This is the window of a laboratory robot's sliding door. The door is a formed plastic skin with an opening of 784 × 440 mm, and your part closes it from behind. All sizes are from the opening's centre and from the skin's flat back.

Round the opening the skin is flat for 14 mm. On both sides metal door parts stand in the same plane as the window, with their inner edges at ±406 mm. The robot's fingers pass behind, and come as close as 9.3 mm to the skin's back. They must never touch the window, even when someone pushes on its middle with 20 N. Operators need a clear view. No screw heads should show, and the surface is wiped with mild detergent. One goes into each machine, 300 a year.

Stiffness settles the thickness. Taken as simply supported round the opening, a 4 mm acrylic sheet bows 0.0162 × 20 × 440²/18,500 = 3.4 mm under the push. Sheet and bow together use 7.4 of the 9.3 mm, and the rest is left for the tape and the door's own give. At 3 mm thick it would bow 8 mm and be hit.

The pane is 804 × 460 mm, which laps the skin by 10 mm all round. That is enough width for double-sided foam tape, so it needs no holes, and no screws show. It stays on the flat border and leaves 4 mm to the metal parts at each side.

The laser cuts it from sheet in one pass. The corners have a radius of 4 mm, so they don't chip in handling.

The model, in build123d:

```python
"""Door pane."""

import math
from build123d import *

X, Y, Z = Vector(1, 0, 0), Vector(0, 1, 0), Vector(0, 0, 1)
ADD = Mode.ADD
PANE = 4
WINDOW_HALF, WINDOW_Z = 392, (285, 725)


def sketch_plane(axis, level):
    """Square to axis: its coordinates are (y, z), (x, z) or (x, y)."""
    return Plane.YZ.offset(level) if axis == X else Plane.XZ.offset(-level) if axis == Y else Plane.XY.offset(level)


def outline(points, plane=Plane.XY):
    """A sketch through corners (a, b), or (a, b, radius) where they are rounded."""
    corners = []
    for before, corner, after in zip([points[-1], *points], points, [*points[1:], points[0]]):
        p = Vector(*corner[:2])
        a, b = (Vector(*before[:2]) - p).normalized(), (Vector(*after[:2]) - p).normalized()
        radius, half = corner[2] if len(corner) > 2 else 0, math.radians(a.get_angle(b)) / 2
        run = radius / math.tan(half)
        corners.append((p + a * run, p + (a + b).normalized() * radius * (1 / math.sin(half) - 1), p + b * run) if radius else (p, p, p))
    edges = []
    for (start, middle, end), following in zip(corners, [*corners[1:], corners[0]]):
        if start != end:
            edges.append(Edge.make_three_point_arc(start, middle, end))
        if (following[0] - end).length > 1e-5:
            edges.append(Edge.make_line(end, following[0]))
    return facing_up(edges, plane)


def facing_up(edges, plane=Plane.XY):
    face = Face(Wire(edges))
    return plane * (face if face.normal_at().Z > 0 else -face)


def rect(a0, a1, b0, b1, radius=0):
    return [(a0, b0, radius), (a1, b0, radius), (a1, b1, radius), (a0, b1, radius)]


def prism(axis, start, end, points, mode=ADD):
    """An outline extruded along axis."""
    add(Solid.extrude(outline(points, sketch_plane(axis, start)).face(), axis * (end - start)), mode=mode)


length = 2 * WINDOW_HALF + 20
height = WINDOW_Z[1] - WINDOW_Z[0] + 20
thickness = PANE

with BuildPart() as pane:
    prism(Z, 0, thickness, rect(-length / 2, length / 2, -height / 2, height / 2, 4))

result = pane.part
```
